This case holds a greased 2:1 bevel pair in the middle of a split track pulley. Datum: where the gear axes cross; x toward the motor, z along the pulley shaft.

Inside: wheel 26.3 mm across, on the +z side; pinion 14.2 mm across, its teeth ending at x = 13.4 and its 8.6 mm hub at x = 17.5, on a shaft in a bush 9 mm in diameter with a 14 × 1.2 mm flange. On the −z side come a 15 mm bearing with shim (z = −7.8 to −11) and a 14 mm seal (to −14). A cap with a 27.98 mm spigot closes the +z side at z = 10.9 with three M2 screws on a 16.2 mm radius.

Outside: the pulley discs turn beyond z = ±6.25, 24.8 mm in radius, hollow to 19.3 mm as far as z = ±13, then to 9.5 mm as far as ±14.3. The belt passes at 24.3 mm between them. The motor flange meets the case at x = 30: 39 × 29.8 mm, M3 at (±11.7, ±11.1), 3 mm dowels at ±16.5, O-ring 23 × 1.5.

Peak shaft torque 1.58 N·m; belt pull 100 N. Wet grit. 80 a year.

The case stands still while discs and belt run round it, so clearances shape it. A drum of 18.8 mm radius stands 0.5 mm inside the hollow discs. Between the discs runs a web 11.5 mm thick with a rim of 20 mm radius, 4.3 mm under the belt. Its neck narrows to 24 mm, with 4.5 mm radii, so grit falls out above and below.

I mill it from 6061-T6. The 28 mm chamber, the inner bearing seat and the seal seat are all bored from the cap side, which keeps them on one axis. The pinion's teeth reach past the chamber's radius, so an undercut to x = 15 makes room for them. The pinion goes in through the chamber. Its bush is pressed in from the motor side, with its flange sunk under the face.

The mounting flange starts at x = 25.5, 0.7 mm clear of the discs. The drum's 4.8 mm wall takes the cap's M2 threads.

The model, in build123d:

```python
"""Gear case. Holds both gears of the bevel pair, in grease. Its drum stands inside the rims of the pulley."""

import math
from dataclasses import dataclass
from build123d import *

GUIDE_W = 11.5
FRAME_H = 39
CORD = 1.5
SEAL_W = 2
SEAL_DEPTH = 1.15
CASE_RING = 23
MOTOR_X = 34
BUSH_D = 9
BUSH_FLANGE = (14, 1.2)
BUSH_SINK = 1.3
B6700 = (10, 15, 3, 12)
SEAT_PLAY = 0.01
SHIM = 0.2
LIP_SEAL = (10, 14, 3)
BEARING_Z = 7.8
SEAL_Z = BEARING_Z + B6700[2] + SHIM
BOSS_END = SEAL_Z + LIP_SEAL[2]
DRUM_R, DRUM_BACK, DRUM_FACE, CASE_BOSS_D, CHAMBER_D, CHAMBER_FLOOR = 18.8, -9.2, 10.9, 18, 28, -7.5
CASE_RIM_R = 20  # covers the gap round the drum, and stands 4.3 under the belt and 1.2 under the gaps of the discs' teeth
CASE_WAIST, CASE_SCOOP_X, CASE_SCOOP_R = 24, 23.5, 4.5  # above and below the neck, where grit falls out to both sides
BAY_END, BAY_SPAN, BAY_R = 15, 11, 6
CAP_SCREW_R = 16.2
CAP_SCREW_COUNT = 3
FLANGE_X, CASE_END, FLANGE_W, FLANGE_SCREW, FLANGE_DOWEL_Y, FLANGE_DOWEL_L = 25.5, 30, 29.8, (11.7, 11.1), 16.5, 10
PITCH = {2: 0.4, 2.5: 0.45, 3: 0.5, 4: 0.7, 5: 0.8, 6: 1}
LEAD_IN = 0.3
PX = (1, 0, 0)
PZ = (0, 0, 1)
MZ = (0, 0, -1)
STANDING, HANGING = (Align.CENTER, Align.CENTER, Align.MIN), (Align.CENTER, Align.CENTER, Align.MAX)
BOTH = (-1, 1)


@dataclass
class Holes:
    """One line of a hole table: the mouths lie at "at", on a face that looks along "out"."""
    name: str
    at: list
    out: tuple
    d: float
    depth: float
    kind: str = "drill"  # drill, flat (square bottom), ream, bore or tap
    through: bool = False
    mouth: float = 0  # diameter of a 90 degree countersink or lead-in
    pitch: float = 0


def tapped(name, at, out, m, depth, through=False, pitch=0):
    return Holes(name, at, out, m, depth, "tap", through, pitch=pitch or PITCH[m])


def reamed(name, at, out, d, depth, through=False):
    return Holes(name, at, out, d, depth, "ream", through, d + 2 * LEAD_IN)


def cut_holes(table):
    """Cuts the holes of a table into the part that is being built."""
    for h in table:
        with Locations(*[Plane(p, z_dir=h.out) for p in h.at]):
            Cylinder(h.d / 2, h.depth, align=HANGING, mode=Mode.SUBTRACT)
            if h.kind == "tap" and not h.through:
                Cylinder((h.d - h.pitch) / 2, h.depth + 2 * h.pitch, align=HANGING, mode=Mode.SUBTRACT)
            if h.kind == "ream" and not h.through:
                Cylinder(round(h.d - 0.2, 1) / 2, h.depth + 0.5, align=HANGING, mode=Mode.SUBTRACT)
            if h.mouth:
                Cone(h.d / 2, h.mouth / 2, (h.mouth - h.d) / 2, align=HANGING, mode=Mode.SUBTRACT)


def polar(r, degrees):
    return r * math.cos(math.radians(degrees)), r * math.sin(math.radians(degrees))


def at_z(points, z):
    return [(x, y, z) for x, y in points]


def ring_groove(bore):
    """The face groove for an O-ring of that bore."""
    with BuildSketch() as groove:
        Circle((bore + CORD + SEAL_W) / 2)
        Circle((bore + CORD - SEAL_W) / 2, mode=Mode.SUBTRACT)
    return groove.sketch


FLANGE_SCREWS = [(a * FLANGE_SCREW[0], b * FLANGE_SCREW[1]) for a in BOTH for b in BOTH]
FLANGE_DOWELS = [(s * FLANGE_DOWEL_Y, 0) for s in BOTH]
FLANGE_DOWEL_OUT = (FLANGE_DOWEL_L - MOTOR_X + CASE_END) / 2


def at_x(points, x):
    return [(x, y, z) for y, z in points]


BEARING_SEAT_D = B6700[1] + SEAT_PLAY
CAP_SCREWS = [polar(CAP_SCREW_R, (k + 0.5) * 360 / CAP_SCREW_COUNT) for k in range(CAP_SCREW_COUNT)]
CASE_HOLES = [
    Holes("gear chamber", [(0, 0, DRUM_FACE)], PZ, CHAMBER_D, DRUM_FACE - CHAMBER_FLOOR, "bore", mouth=CHAMBER_D + 2 * LEAD_IN),
    Holes("bearing seat", [(0, 0, CHAMBER_FLOOR)], PZ, BEARING_SEAT_D, SEAL_Z + CHAMBER_FLOOR, "bore", mouth=BEARING_SEAT_D + 2 * LEAD_IN),
    Holes("lip seal seat", [(0, 0, -SEAL_Z)], PZ, LIP_SEAL[1], LIP_SEAL[2], "bore", True),
    Holes("lead-in for the lip seal", [(0, 0, -BOSS_END)], MZ, LIP_SEAL[1], LEAD_IN, mouth=LIP_SEAL[1] + 2 * LEAD_IN),
    tapped("cap screws", at_z(CAP_SCREWS, DRUM_FACE), PZ, 2, 5.2),
    Holes("flange of the bush", [(CASE_END, 0, 0)], PX, BUSH_FLANGE[0] + 0.5, BUSH_SINK, "flat"),
    reamed("pinion bush", [(CASE_END - BUSH_SINK, 0, 0)], PX, BUSH_D, CASE_END - BUSH_SINK - BAY_END, True),
    tapped("flange screws", at_x(FLANGE_SCREWS, CASE_END), PX, 3, CASE_END - FLANGE_X, True),
    reamed("flange dowels", at_x(FLANGE_DOWELS, CASE_END), PX, 3.02, FLANGE_DOWEL_OUT + 0.5),
]


def case_outline():
    """The web between the pulley's discs. It stands still, so it keeps well clear of the belt."""
    with BuildSketch() as outline:
        Circle(CASE_RIM_R)
        Rectangle(CASE_SCOOP_X, CASE_WAIST, align=(Align.MIN, Align.CENTER))
        with Locations((CASE_SCOOP_X, 0)):
            Rectangle(CASE_END - CASE_SCOOP_X, FRAME_H, align=(Align.MIN, Align.CENTER))
        fillet([v for v in outline.vertices() if abs(abs(v.Y) - CASE_WAIST / 2) < 0.01], CASE_SCOOP_R)
    return outline.sketch


def pinion_bay():
    """An undercut in the chamber's wall, for the pinion's teeth."""
    with BuildSketch() as bay:
        with Locations((BAY_END - BAY_R, 0)):
            SlotCenterToCenter(BAY_SPAN, 2 * BAY_R, rotation=90)
    return bay.sketch


with BuildPart() as case:
    extrude(case_outline(), GUIDE_W / 2, both=True)
    with Locations((FLANGE_X, 0, 0)):
        Box(CASE_END - FLANGE_X, FRAME_H, FLANGE_W, align=(Align.MIN, Align.CENTER, Align.CENTER))
    with Locations((0, 0, DRUM_BACK)):
        Cylinder(DRUM_R, DRUM_FACE - DRUM_BACK, align=STANDING)
    Cylinder(CASE_BOSS_D / 2, BOSS_END, align=HANGING)
    extrude(pinion_bay(), -CHAMBER_FLOOR, both=True, mode=Mode.SUBTRACT)
    extrude(Plane.YZ.offset(CASE_END) * ring_groove(CASE_RING), -SEAL_DEPTH, mode=Mode.SUBTRACT)
    cut_holes(CASE_HOLES)

result = case.part
```
